- Covers the large pocket in a robot fork's cross plate, 50 mm thick, milled aluminium. It should also stiffen the plate, whose far tines twist it with about 0.1 kN m.
- Pocket corners from the wrist axis, mm: (-193, -214), (-307, -214), (-307, -100), (-443, -100), (-443, -214), (-707, -214), (-707, -100), (-824, -100), (-824, -34), (-135, 99), (-135, -100), (-193, -100). Corner radius 16.
- The plate's front edge is at y = -230. Slots for the tines, 102.5 wide, run from there to y = -117 at x = -775, -375 and -125.
- Another fork passes 10 mm from this face; the plate may be recessed.
- Works in vacuum, so no air may stay trapped. Up to 80 °C.
- Two forks a robot: 24 a year.

The outline is awkward but flat, which suits a laser: 4 mm 5052 sheet, with no tooling. It follows the pocket 13 mm outside its edge. That is about as far as it can go, since it leaves 3 mm to the plate's front edge and 4 mm to the ends of the tine slots.

With another fork passing 10 mm away, nothing may stand proud. The lid lies in a recess of its own depth, and its eighteen M4 screws are countersunk.

The screws run along the middle of the lap. Nine of them follow the long slanting rear edge, 75 mm apart in x, to tie lid and plate together against twist. The others sit between the slots, behind the slots' ends and at the lid's two ends.

Three 5.5 mm holes let the pocket's air out while the chamber is pumped down.

The model, in CadQuery:

```python
"""Wrist plate lid."""

import cadquery as cq


def grid(xs, ys):
    return [(x, y) for x in xs for y in ys]


SCREW_D, SCREW_CLEAR = 4, 4.5
SUNK_HEAD = 2.24  # ISO 10642: head diameter over thread diameter
LID_T = 4
VENT_D = 5.5
PLATE_CORNER = 16
ROOM_FRONT, ROOM_STEP, ROOM_FAR, ROOM_NEAR, PLATE_LID_OVER = -214, -100, (-824, -34), (-135, 99), 13
PLATE_ROOM = [(-193, ROOM_FRONT), (-307, ROOM_FRONT), (-307, ROOM_STEP), (-443, ROOM_STEP), (-443, ROOM_FRONT), (-707, ROOM_FRONT), (-707, ROOM_STEP),
              (ROOM_FAR[0], ROOM_STEP), ROOM_FAR, ROOM_NEAR, (ROOM_NEAR[0], ROOM_STEP), (-193, ROOM_STEP)]
LID_RIM = PLATE_LID_OVER / 2
PLATE_LID_SCREWS = (grid((-250, -470, -575, -680), [ROOM_FRONT - LID_RIM]) + grid((-164, -375, -770), [ROOM_STEP - LID_RIM]) + [(ROOM_FAR[0] - LID_RIM, -68), (ROOM_NEAR[0] + LID_RIM, 0)]
                    + [(x, ROOM_NEAR[1] + LID_RIM + (x - ROOM_NEAR[0]) * (ROOM_FAR[1] - ROOM_NEAR[1]) / (ROOM_FAR[0] - ROOM_NEAR[0])) for x in range(-170, -800, -75)])
PLATE_VENTS = [(-250 - 200 * k, -60) for k in range(3)]  # in the lid


def rounded(points, radius):
    """A polygon with round corners."""
    wire = cq.Wire.makePolygon([cq.Vector(x, y, 0) for x, y in points], close=True)
    return wire.fillet2D(radius, wire.Vertices())


result = (
    cq.Workplane("XY")
    .add(rounded(PLATE_ROOM, PLATE_CORNER))
    .toPending()
    .offset2D(PLATE_LID_OVER)
    .extrude(LID_T)
    .faces(">Z")
    .workplane(origin=(0, 0, LID_T))
    .pushPoints(PLATE_LID_SCREWS)
    .cskHole(SCREW_CLEAR, SUNK_HEAD * SCREW_D, 90)
    .faces(">Z")
    .workplane(origin=(0, 0, LID_T))
    .pushPoints(PLATE_VENTS)
    .hole(VENT_D)
)
```
